In the drive of a water cannon's swivel, the motor lies beside the worm it turns. A pair of equal gears links their shafts; design that gear.

- The shafts are 54 mm apart and turn at the same speed, up to 235 rpm.
- Zero is the gear case's mounting face. Both shafts have a seat of 9.95 mm from 9 to 18.5, with a key 3 × 3 × 8 that lies 1.8 deep in the shaft. At 9 the seat ends at a shoulder, 12 mm across on the worm and 16 mm on the motor's shaft. A 14 mm washer, 1 mm thick, and an M4 button screw in the shaft's end press on the gear.
- The case leaves each gear a round room of 60 mm, from 6 to 20. On its floor the heads of the case's screws stand up to 8.2. Over each shaft the lid has a recess of 18 mm, up to 23.5, for the screw's head.
- Torque 2.6 N m, 5.2 at peak, often reversed.
- Greased and closed.
- Each robot has two such drives, and 60 robots are built a year: 240 gears.

Equal speed at 54 mm between shafts means a pitch diameter of 54. I choose module 1.5 with 36 teeth, 57 mm over the tips, which leaves 1.5 mm to the case.

The teeth have an easy life. At peak they carry 5.2 / 0.027 = 193 N, about 34 MPa over a 10 mm face. The keyway decides the material: 1,040 N bears on 1.2 × 5 mm, which is 173 MPa and too much for plastic. So the gear is 42CrMo4, hobbed and broached, with hardened teeth and a ground bore.

At 10 mm wide it stands 0.5 mm past the end of the shaft's seat, so the washer clamps it, and its teeth keep 1 mm from the lid. The washer fills that 1 mm at the shaft, and the screw's head stands in the lid's recess. It is a plain disc. A boss would find no room, and lightening holes would save little at this size.

The model, in CadQuery:

```python
"""Swivel gear. z = 0 is its face on the shaft's shoulder, 9 mm from the gear case's mounting face."""

from math import acos, cos, degrees, pi, radians, sin, tan
import cadquery as cq

KEY_W, KEY_H, KEY_DEPTH = 3, 3, 1.8  # DIN 6885: width, height, depth in the shaft
SIDES = (-1, 1)


def polar(r, angle):
    return r * cos(radians(angle)), r * sin(radians(angle))


BACKLASH = 0.1  # in modules, taken off each tooth's thickness; a pair of gears has twice as much
SPUR_MODULE, SPUR_TEETH, SPUR_W, SPUR_BORE = 1.5, 36, 10, 10
BORE_CHAMFER = 0.5


def gear_outline(module, teeth):
    """Involute teeth of 20 degrees, the first on +x."""
    pitch_r, pressure = module * teeth / 2, radians(20)
    base, root, tip = pitch_r * cos(pressure), pitch_r - 1.25 * module, pitch_r + module
    involute = lambda a: tan(a) - a
    half = lambda r: degrees(pi / 2 / teeth - BACKLASH * module / 2 / pitch_r + involute(pressure) - involute(acos(min(base / r, 1))))
    outline = cq.Workplane("XY")
    for k in range(teeth):
        at = 360 * k / teeth
        rise, fall = ([polar(r, at + s * half(r)) for r in (root, pitch_r - module / 4, tip)] for s in SIDES)
        outline = outline.lineTo(*rise[0]) if k else outline.moveTo(*rise[0])
        outline = outline.threePointArc(rise[1], rise[2]).lineTo(*fall[2]).threePointArc(fall[1], fall[0])
    return outline.close()


def key_reach(shaft):
    """From the axis to the bottom of a hub's keyway."""
    return shaft / 2 - KEY_DEPTH + KEY_H + 0.3


bore_r = SPUR_BORE / 2
bore = (
    cq.Workplane("XZ")
    .polyline([
        (0, 0),
        (bore_r + BORE_CHAMFER, 0),
        (bore_r, BORE_CHAMFER),
        (bore_r, SPUR_W - BORE_CHAMFER),
        (bore_r + BORE_CHAMFER, SPUR_W),
        (0, SPUR_W),
    ])
    .close()
    .revolve(360, (0, 0, 0), (0, 1, 0))
)
keyway = cq.Workplane("XY").box(key_reach(SPUR_BORE), KEY_W, SPUR_W, centered=(False, True, False))

result = gear_outline(SPUR_MODULE, SPUR_TEETH).extrude(SPUR_W).cut(bore).cut(keyway)
```
